Rigid foam is poured into an aircraft's tailplane, 1,320 mm wide between its end caps, and must be kept out of the space in which the elevator's nose turns. The barrier goes on the rear face of a 19.05 mm square spar that runs the whole width at mid-height; there the skins' inner faces are about 13.6 mm above and below the spar's axis. Three elevator hinges are later screwed to the spar through the barrier, with pairs of M4 screws 19 mm apart; from the middle of the span the pairs are centred 0.4 mm to the right and 637.6 mm to either side. They need a firm, flat seat. The rising foam presses with up to 0.05 MPa. Twelve a year.

The spar itself blocks most of the section, so only about 4 mm above and below it has to be closed. A flat strip on the spar's rear face does that along the whole span.

It is 5052-H32 sheet, 0.76 mm thick and 1,318 mm long, with a millimetre left at each end cap. On a 4 mm lip the foam makes only about 4 MPa of bending. Thin metal also suits the hinges, which clamp through it: plastic or foam tape would creep and let their screws go slack.

The strip is about 27 mm high, a tenth of a millimetre short of each skin, so that glue seals the edges. Six 4.5 mm holes match the hinge screws. Laser cutting makes outline and holes together, and the strip needs no bend.

The model, in FreeCAD:

```python
"""Tailplane dam. x runs along the span toward the aircraft's left, y aft, z up; the origin is at mid-span, level with the spar's axis, in the middle of the sheet."""

import math
import FreeCAD as App
import Part
from FreeCAD import Vector

BOND = 0.2  # glue line
SHEET_LIGHT = 0.76
PLATE_THIN = 4.76
SQUARE = 19.05
CLEAR = {3: 3.4, 4: 4.5, 5: 5.5, 6: 6.6, 8: 9, 10: 11, 12: 13}
SHROUD_AHEAD, SHROUD_HALF = 8, 13.6  # where the fixed skins end ahead of a hinge line
TAIL_SKIN = 1
TAIL_FOIL = (0, 140, 0, 56, 430, 0)
HINGE_INSET = 20
HINGE_PLAY = 0.3
HINGE_TEE, HINGE_SCREW_PITCH = (31.75, PLATE_THIN), 19  # each hinge bracket is a slice of 1 1/4 inch tee
HINGE_BUSH = (5.5, 6, 9.5, 0.75)
ELEVATOR_LENGTH = 1316
ROD_END_WIDTH = 7
ROD_END_REACH = 24
HORN_FACE = ROD_END_WIDTH / 2 + HINGE_PLAY  # from a hinge to the rib beside it
REAR_SPAR_V = -ROD_END_REACH - SQUARE / 2
CORNER_X = 660


def foil_rear(foil, inset=0):
    """The upper curve of a level, symmetric foil from the spar to the shroud's edge."""
    spar_y, spar_z, thick, hinge_y = foil[1:5]
    crest = spar_z + thick / 2 - inset
    end_y, end_z = hinge_y - SHROUD_AHEAD, SHROUD_HALF - inset
    run = end_y - spar_y
    curve = Part.BezierCurve()
    curve.setPoles([
        Vector(0, spar_y, crest),
        Vector(0, spar_y + 0.3 * run, crest),
        Vector(0, end_y - 0.35 * run, end_z + 0.44 * (crest - end_z)),
        Vector(0, end_y, end_z),
    ])
    return curve.toShape()


ELEVATOR_HINGES = (-ELEVATOR_LENGTH / 2 + HINGE_INSET, 0, ELEVATOR_LENGTH / 2 - HINGE_INSET)


def hinge_seat(station):
    """Where a hinge's bracket stands: the flange of its bush leaves the rib beside it some play."""
    return station - math.copysign(HORN_FACE - HINGE_PLAY - HINGE_BUSH[3] - HINGE_TEE[1] / 2, station)


def hinge_screws(hinges):
    return [hinge_seat(station) + s * HINGE_SCREW_PITCH / 2 for station in hinges for s in (-1, 1)]


DAM_V = REAR_SPAR_V + SQUARE / 2  # the rear spar's rear face
BRACKET_V = DAM_V + SHEET_LIGHT  # the hinge brackets stand on the dam
wall = TAIL_SKIN
corner_u = CORNER_X - 1
screws_u = hinge_screws(ELEVATOR_HINGES)

# the dam reaches up and down to the glue lines inside the skins
bracket_y = TAIL_FOIL[4] + BRACKET_V
upright = Part.makeLine(Vector(0, bracket_y, 0), Vector(0, bracket_y, TAIL_FOIL[3]))
hit = foil_rear(TAIL_FOIL, wall).distToShape(upright)[1][0][0]
edge = hit.z - BOND / 2

strip = Part.makeBox(2 * corner_u, SHEET_LIGHT, 2 * edge, Vector(-corner_u, -SHEET_LIGHT / 2, -edge))
holes = [
    Part.makeCylinder(CLEAR[4] / 2, SHEET_LIGHT + 2, Vector(u, -SHEET_LIGHT / 2 - 1, 0), Vector(0, 1, 0))
    for u in screws_u
]

result = strip.cut(holes)
Part.show(result)
```
